The frame's main tube doubles as a vacuum reservoir, and its wall is only 2 mm thick. We need a threaded connection for a hose fitting in that wall, at two places.

At each place the mild steel wall is flat for at least 32 mm and has a 14 mm hole. The fitting has a G1/8 stud 6 mm long and seals under a hexagon 14 mm across flats, so it needs a smooth, square face. The reservoir works at up to 75 kPa below the room's pressure. Each gripper may lose no more than 0.1 l/min over all its joints together, so this one must be tight for good. An 8 mm hose tugs on the fitting now and then.

Forty pieces a year.

Tapped straight into the wall, G1/8 would get about two turns. I add a turned boss that stands 8 mm proud and gives 10 mm of thread in all, more than the fitting's 6 mm stud.

It is S235, like the wall, so that it welds tight all round. A spigot of 13.8 mm drops into the 14 mm hole and centres the boss for the welder. It is 2 mm long and ends flush with the inside of the wall.

The body is 18 mm across. With its 0.5 mm chamfer that leaves a 17 mm flat face, and the fitting's hexagon measures 16.2 mm over its corners, so it seats fully. It also leaves room for a fillet weld on the 32 mm flat. The thread is tapped after welding, because heat and spatter would spoil a finished one.

CAD program (build123d, mm):

```python
"""Port boss."""

from functools import cache
from build123d import *

LEAD_IN = 0.5
G18 = 9.728
BOSS_D, BOSS_H, BOSS_SPIGOT, BOSS_SPIGOT_L = 18, 8, 14, 2


def outline(points):
    """A face through corners (x, y) or (x, y, radius)."""
    with BuildSketch() as sketch:
        with BuildLine():
            Polyline(*[p[:2] for p in points], close=True)
        make_face()
        for p in points:
            if len(p) > 2:
                fillet(sketch.vertices().sort_by_distance((p[0], p[1], 0))[0], p[2])
    face = sketch.face()
    return face if face.normal_at().Z > 0 else -face


def half_section(points):
    """A face to revolve about Z, through corners (diameter, z) or (diameter, z, chamfer)."""
    flat, corners = [Vector(p[0] / 2, p[1]) for p in points], []
    for k, p in enumerate(points):
        sides = (flat[k - 1], flat[(k + 1) % len(flat)]) if len(p) > 2 else ()
        corners += [flat[k] + (side - flat[k]).normalized() * p[2] for side in sides] or [flat[k]]
    return Plane.XZ * outline([(c.X, c.Y) for c in corners])


@cache
def make_port_boss():
    with BuildPart() as part:
        revolve(half_section([(G18, -BOSS_SPIGOT_L), (BOSS_SPIGOT - 0.2, -BOSS_SPIGOT_L), (BOSS_SPIGOT - 0.2, 0), (BOSS_D, 0), (BOSS_D, BOSS_H, LEAD_IN), (G18, BOSS_H)]), Axis.Z)
    return part.part


result = make_port_boss()
```
